A gripper's wrist must slip at 1 N·m, and this part takes the motor's torque into the clutch. From the motor's face, its 4 mm D shaft (3.5 mm over the flat) reaches 12 mm; the flat covers the last 8 mm. A fixed wall covers the face up to 3 mm, and two screw heads on it reach 5.4 mm, outside an 11.4 mm circle. The driven cap has a floor from 19.5 to 30 mm with a 9 mm bore. A friction washer, 9.2 × 15 × 1 mm, lies on each side of the floor; beyond the far one come a 1.52 mm pressure washer, whose hole is 9.2 mm with flats 8.2 mm apart, and a disc spring, 0.6 mm high when fitted. An M6 × 10 screw must press the spring with 285 N and be adjustable. Loose wires wind round the part between motor and cap, outside a 19 mm circle. It runs dry, 30 a year.

The clutch is a sandwich, so the hub is its bolt. A 15 mm flange, 2 mm thick, backs the first friction washer; an 8.95 mm barrel passes through the cap's bore and centres the stack; the M6 screw closes it from the far end. Both washers rub at a mean radius of 6.05 mm, and with a friction of 0.3 they slip at 2 × 0.3 × 285 × 6.05 = 1,030 N·mm.

The barrel ends 0.2 mm short of the pressure washer's outer face. The screw therefore presses the spring, not the hub. But the spring slackens as the two friction washers wear: it is 0.85 mm high when free, so 0.25 mm of wear on both together would take its whole load, and the slip torque with it. The screw must be set again well before that. Once it has followed 0.25 mm of wear, the spring comes down on the barrel, and the friction washers must be renewed. Two flats, 8 mm apart at the tip, turn the pressure washer with the hub, so that both friction faces work.

A D bore 8 mm long takes the torque from the shaft; a cross M3 set screw only keeps the shaft in. The M6 core hole runs right through to the D bore, which lets a broach pass. Stainless 316 bar is turned, broached and milled. The 10 mm neck stays well inside the wires.

The model, in CadQuery:

```python
"""Clutch hub. Its D bore takes the wrist motor's shaft, and two flats at its tip drive the pressure washer.
The motor's face lies at z = -163, and its shaft points to +z."""

from math import sqrt
import cadquery as cq

PITCH = {2: 0.4, 2.5: 0.45, 3: 0.5, 4: 0.7, 5: 0.8, 6: 1, 8: 1, 12: 1}  # M8 and M12 are fine threads
CARRIER_END = -132
HUB_END = 4
HUB_SET_Z = 8.5
MOTOR_SHAFT = (4, 12, 3.5)
WRIST_MOTOR_Z = -163
WRIST_SET_Z = WRIST_MOTOR_Z + HUB_SET_Z
DRIVE_STEP = (23.9, CARRIER_END - 11.5)
CLUTCH_CUP, CLUTCH_BORE, CLUTCH_FLATS, CLUTCH_SCREW = (15.6, CARRIER_END - 1), 9, 8, (6, 10)
FRICTION_WASHER = (9.2, 15, 1)
PRESSURE_T = 1.52
PRESSURE_Z = CLUTCH_CUP[1] + FRICTION_WASHER[2]
DISC_Z, HUB_FLANGE_Z, HUB_FLANGE_T = PRESSURE_Z + PRESSURE_T, DRIVE_STEP[1] - FRICTION_WASHER[2], 2
HUB_TIP, FLATS_L, DRIVE_HUB, SHAFT_FLAT = DISC_Z - 0.2, 2, 10, MOTOR_SHAFT[2] - MOTOR_SHAFT[0] / 2


def cylinder(d, bottom, top):
    return cq.Workplane("XY", origin=(0, 0, bottom)).circle(d / 2).extrude(top - bottom)


shaft_tip = WRIST_MOTOR_Z + MOTOR_SHAFT[1]
hub_bottom = WRIST_MOTOR_Z + HUB_END
flange_bottom = HUB_FLANGE_Z - HUB_FLANGE_T

drive = cylinder(DRIVE_HUB, hub_bottom, flange_bottom).faces("<Z").edges().chamfer(0.4)
flange = (
    cylinder(FRICTION_WASHER[1], flange_bottom, HUB_FLANGE_Z)
    .faces(">Z").edges().chamfer(0.2)
    .faces("<Z").edges().chamfer(0.4)
)
neck = cylinder(CLUTCH_BORE - 0.05, HUB_FLANGE_Z, HUB_TIP).faces(">Z").edges().chamfer(0.3)
hub = drive.union(flange).union(neck)

flats = (
    cq.Workplane("XY", origin=(0, 0, HUB_TIP))
    .pushPoints([(0, j * (CLUTCH_FLATS + CLUTCH_BORE) / 2) for j in (1, -1)])
    .rect(CLUTCH_BORE, CLUTCH_BORE)
    .extrude(-FLATS_L)
)
hub = hub.cut(flats)

hub = hub.cut(cylinder(CLUTCH_SCREW[0], HUB_TIP - CLUTCH_SCREW[1] - 1, HUB_TIP))
hub = hub.cut(cylinder(CLUTCH_SCREW[0] - PITCH[CLUTCH_SCREW[0]], shaft_tip, HUB_TIP))

shaft_r, flat_y = MOTOR_SHAFT[0] / 2, SHAFT_FLAT + 0.01
flat_x = sqrt(shaft_r**2 - flat_y**2)
d_bore = (
    cq.Workplane("XY", origin=(0, 0, shaft_tip))
    .moveTo(-flat_x, flat_y)
    .threePointArc((0, -shaft_r), (flat_x, flat_y))
    .close()
    .extrude(HUB_END - MOTOR_SHAFT[1])
)
hub = hub.cut(d_bore)

# this set screw only keeps the shaft in
set_screw = cq.Workplane("XZ", origin=(0, 0, WRIST_SET_Z)).circle(3 / 2).extrude(-DRIVE_HUB)
hub = hub.cut(set_screw)

result = hub
```
